Each wire leg of a foam toy jet plugs into a socket glued in the belly, and an owner pulls it out by hand for flights over grass. The leg ends in a flat crown of 0.7 mm spring wire, 11 mm wide between wire centres and 9 mm deep from the socket's mouth. Free, it is 0.5 mm narrower at its top and 0.5 mm wider at the mouth. A knock on the wheel can load the mouth with 50 N mm before the wire bends. About 6 N should release the leg. The foam gives room for 22 x 10 mm at the surface and 12 mm of depth. Two per aircraft make 200,000 a year.

Foam can't hold a wire that rocks, so the socket spreads the load through a glued body of 14.6 x 5 mm and a flange of 17.5 x 7.5 mm. ABS bonds well and is stiff enough for a small snap.

The crown slides into a slot with a 0.8 mm wide groove at each end, where its own spring keeps it from rattling. A tongue, 4.5 mm wide and 1 mm thick, snaps under the top of the wire with a barb that overlaps it by 0.5 mm. Over its 6.8 mm length that bends it by 1.5 x 1 x 0.5 / 6.8² = 1.6 per cent strain, which ABS takes for occasional use.

The barb slopes on both sides, so the same tongue lets the leg in and out. The mouth is flared to find the wire. The part is 10.25 mm deep.

The part in CadQuery (millimetres):

```python
"""Gear socket. The crown of a leg springs into the grooves, and snaps behind the tongue's barb; a pull of 6 N takes it out again."""

import math
import cadquery as cq

DRAFT = 2  # degrees, pocket's default; each call here gives its own
WIRE_D = 0.7
CROWN_WIDTH, CROWN_DEPTH = 11, 9  # the part of each leg in its socket
SOCKET_BODY, SOCKET_FLANGE, SOCKET_SLOT = (14.6, 5), (17.5, 7.5), 1.5
DETENT_WIDTH, DETENT_THICK, DETENT_BARB, DETENT_SLIT = 4.5, 1, 0.5, 1  # a tongue of the socket snaps under the crown
DETENT_Y, DETENT_Z = WIRE_D / 2 - DETENT_BARB, CROWN_DEPTH - WIRE_D / 2 - 0.65  # the barb's crest
THIN = 1.25  # wall of the aircraft's plastic pieces


def tan(degrees):
    return math.tan(math.radians(degrees))


def pocket(centre, size, start, end, radius=1.0, draft=DRAFT):
    """A drafted block with round corners: size at height start, narrowing toward height end."""
    less = 2 * abs(end - start) * tan(draft)
    first = cq.Sketch().rect(size[0], size[1])
    last = cq.Sketch().rect(size[0] - less, size[1] - less)
    if radius:
        first = first.vertices().fillet(radius).reset()
        last = last.vertices().fillet(radius).reset()
    return (
        cq.Workplane("XY")
        .placeSketch(first, last.moved(cq.Location(cq.Vector(0, 0, end - start))))
        .loft(ruled=True)
        .translate((centre[0], centre[1], start))
    )


def socket_slot():
    """The crown's slot, with a groove at each end and a relief that faces the tongue."""
    grooves = cq.Workplane("XY").slot2D(CROWN_WIDTH + WIRE_D, WIRE_D + 0.1).extrude(CROWN_DEPTH)
    return (
        pocket((0, 0), (CROWN_WIDTH - 0.6, SOCKET_SLOT), 0, CROWN_DEPTH, 0.2, 2)
        .union(grooves)
        .union(pocket((0, DETENT_Y - 0.45), (DETENT_WIDTH + 2 * DETENT_SLIT - 0.3, 1.2), 0, CROWN_DEPTH + THIN, 0, 0.5))
        .union(pocket((0, 0), (CROWN_WIDTH + 2.4, SOCKET_SLOT + 1.2), -0.1, 0.5, 0.5, 40))  # lead-in
    )


def detent_window(low):
    """The room round the tongue, from the socket's top down to that height."""
    return pocket((0, DETENT_Y + 2), (DETENT_WIDTH + 2 * DETENT_SLIT + 0.2, 4.2), CROWN_DEPTH + THIN + 1, low, 0, 0.5)


root, slope = SOCKET_SLOT / 2 - 0.15, DETENT_BARB + 0.2
back = root + DETENT_THICK
tongue = (
    cq.Workplane("YZ")
    .polyline([(root + 0.2, 0.5), (back, 0.5), (back, THIN), (back - 0.1, DETENT_Z + slope), (DETENT_Y + slope, DETENT_Z + slope),
               (DETENT_Y, DETENT_Z), (DETENT_Y, DETENT_Z - 0.2), (root - 0.1, DETENT_Z - 2), (root, 0.8)])
    .close()
    .extrude(DETENT_WIDTH / 2, both=True)
)
socket = (
    cq.Workplane("XY")
    .box(*SOCKET_FLANGE, THIN, centered=(True, True, False))
    .edges("|Z")
    .fillet(1.6)
    .union(pocket((0, 0), SOCKET_BODY, 0, CROWN_DEPTH + THIN, 1, 1))
    .cut(socket_slot())
    .cut(detent_window(THIN))
    .union(tongue)
)

result = socket
```
